The cart's drive box rocks 3 degrees each way on two 12 mm pins, one at each end, in line. Each pin needs a support hung from the plate above.

Datum: the pin's axis and the face of the flanged bush in the box. The plate is 10 mm thick, with its underside 47 mm above the axis; it extends 36 mm outward from the bush face and can be reached from above. Bearing flanges under it leave 103 mm of width, centred on the pin.

Each support takes 350 N vertically, and 370 N outward along the pin when the cart pulls or brakes. Both pins must stay in line after the supports have been taken off and refitted. Two per cart: 300 a year.

The outward push is the hard load: 370 N, 47 mm below the plate, tips the lug with 17.4 N m. So it gets a broad foot, 60 x 16 mm, and tapers below that to a rounded end, 16 mm under the axis, which leaves 10 mm of metal below the pin.

At the foot, with the holes taken off, 38 x 16 mm remains and sees 11 MPa. Aluminium 6061-T6 is ample, and the lug is milled from a block in two set-ups.

Two M6 threads in the foot, 14 mm deep and 22 mm apart, take screws from above. Tipping adds about 1.1 kN to each. Two 5 mm dowel holes, 46 mm apart, bring the pin's hole back into line whenever the lug is refitted.

The part in OpenSCAD (millimetres):

```openscad
// Pivot lug. About the rocking axis: y is up and z points outward; z = 0 is the lug's inner face, 0.3 mm outside the bush's face.

$fn = 96;
eps = 0.01;

DOWEL_D = 5;
ROCK_Z = 85;
PIVOT_D = 12;
SUPPORT_Z = 132;
LUG = [60, 16];
LUG_SCREWS = 22;
LUG_DOWELS = 46;
LUG_BELOW = 16;

TAPPED_D = 6;
TAPPED_DEEP = 14;
DOWEL_DEEP = 9;
CORNER_R = 10;
LUG_TOP = SUPPORT_Z - ROCK_Z;
LUG_HEAD = [
    [-LUG[0] / 2, LUG_TOP],
    [-LUG[0] / 2, LUG_TOP - 22],
    [LUG[0] / 2, LUG_TOP - 22],
    [LUG[0] / 2, LUG_TOP]
];
LUG_OUTLINE = [
    LUG_HEAD[0],
    LUG_HEAD[1],
    [-LUG_BELOW, -LUG_BELOW],
    [LUG_BELOW, -LUG_BELOW],
    LUG_HEAD[2],
    LUG_HEAD[3]
];

// Only the two bottom corners are round; the head keeps its corners sharp.
module outline() {
    difference() {
        hull() {
            offset(r = CORNER_R) offset(delta = -CORNER_R) polygon(LUG_OUTLINE);
            polygon(LUG_HEAD);
        }
        circle(d = PIVOT_D);
    }
}

// A pair of blind holes, down from the lug's top face.
module top_holes(apart, d, deep) {
    for (x = [-apart / 2, apart / 2])
        translate([x, LUG_TOP + eps, LUG[1] / 2])
            rotate([90, 0, 0])
                cylinder(d = d, h = deep + eps);
}

module lug() {
    difference() {
        linear_extrude(height = LUG[1]) outline();
        top_holes(LUG_SCREWS, TAPPED_D, TAPPED_DEEP);
        top_holes(LUG_DOWELS, DOWEL_D, DOWEL_DEEP);
    }
}

lug();
```
